- A pin that stands out from the side of a robot's lower arm and carries the upper end of a spring can.
- Datum: the arm's machined side face. The arm has a 34 mm bore there, 42 mm deep, in ductile iron. Round it are four M8 threads, 20 mm deep, on a 60 mm circle.
- The can's eye turns on a sealed spherical roller bearing, 30 x 62 x 25 mm, whose middle lies 72 mm out from the face. Its inner ring must slide on by hand, and is then clamped from outside by a cap.
- Load: up to 9.7 kN across the pin, once in every stroke of the arm.
- The can must come off without the pin being taken out.
- Two on each machine, 2,000 a year.

This is a short cantilever under a repeated load, so bending at the arm's face governs. If the spigot took it all, 9,700 × 72 = 698 N m on 34 mm gives 180 MPa. Tempered 42CrMo4 bears that with room for fatigue.

A flange relieves the spigot. It is 78 mm wide and 11 mm thick, and four M8 screws on a 60 mm circle pull it to the arm. Outside it the shank is 38 mm thick, where the bending falls to 110 MPa. Its end is the shoulder for the bearing, at 59.5 mm.

The journal is a shade under 30 mm, so the ring slides on. It ends 0.5 mm short of the ring's outer face, so the cap clamps the ring and not the pin. An M10 thread in the end takes the cap's screw, and frees the can while the pin stays.

All the round shapes are turned in two chuckings; the flange is drilled on the mill.

The part in CadQuery (millimetres):

```python
"""Arm pin. z runs outward along the pin from the arm's middle, so the arm's machined side face lies at z = 160."""

import cadquery as cq

PITCH = {3: 0.5, 4: 0.7, 5: 0.8, 6: 1, 8: 1.25, 10: 1.5, 12: 1.75, 16: 2, 20: 2.5}
TAP_DRILL = {3: 2.5, 4: 3.3, 5: 4.2, 6: 5, 8: 6.8, 10: 8.5, 12: 10.2, 16: 14, 20: 17.5}
CLEAR = {3: 3.4, 4: 4.5, 5: 5.5, 6: 6.6, 8: 9, 10: 11, 12: 13.5, 16: 17.5, 20: 22}
FIT_G6 = -0.02
LEAD_IN = 0.5
PILOT_PLAY = 0.06
YOKE_OUT = 160
CAN_X = 232
EYE_SEAT = 12.5


def spun(profile):
    """An outline of (radius, z), turned about z."""
    return cq.Workplane("XZ").polyline(profile).close().revolve(360, (0, 0), (0, 1))


def tapped_hole(size, depth, level):
    """How deep a hole has its full diameter: taps and reamers need room below their work."""
    r, drill_r = size / 2, TAP_DRILL[size] / 2
    drill_depth = depth + 3 * PITCH[size]
    tip = 0.3 * TAP_DRILL[size]
    return spun([
        (0, level),
        (r, level),
        (r, level - depth),
        (drill_r, level - depth),
        (drill_r, level - drill_depth),
        (0, level - drill_depth - tip),
    ])


def make_arm_pin(face):
    inner, flange, shoulder, end = face - 40, face + 11, CAN_X - EYE_SEAT, CAN_X + EYE_SEAT - 0.5
    pilot_r, flange_r, body_r, eye_r = (34 - PILOT_PLAY) / 2, 78 / 2, 38 / 2, (30 + FIT_G6) / 2

    pin = spun([
        (0, inner),
        (pilot_r - LEAD_IN, inner),
        (pilot_r, inner + LEAD_IN),
        (pilot_r, face),
        (flange_r - LEAD_IN, face),
        (flange_r, face + LEAD_IN),
        (flange_r, flange - LEAD_IN),
        (flange_r - LEAD_IN, flange),
        (body_r, flange),
        (body_r, shoulder - LEAD_IN),
        (body_r - LEAD_IN, shoulder),
        (eye_r, shoulder),
        (eye_r, end - LEAD_IN),
        (eye_r - LEAD_IN, end),
        (0, end),
    ])

    pin_screws = (
        cq.Workplane("XY", origin=(0, 0, face))
        .polarArray(30, 45, 360, 4)
        .circle(CLEAR[8] / 2)
        .extrude(flange - face)
    )
    return pin.cut(pin_screws).cut(tapped_hole(10, 18, end))


result = make_arm_pin(YOKE_OUT)
```
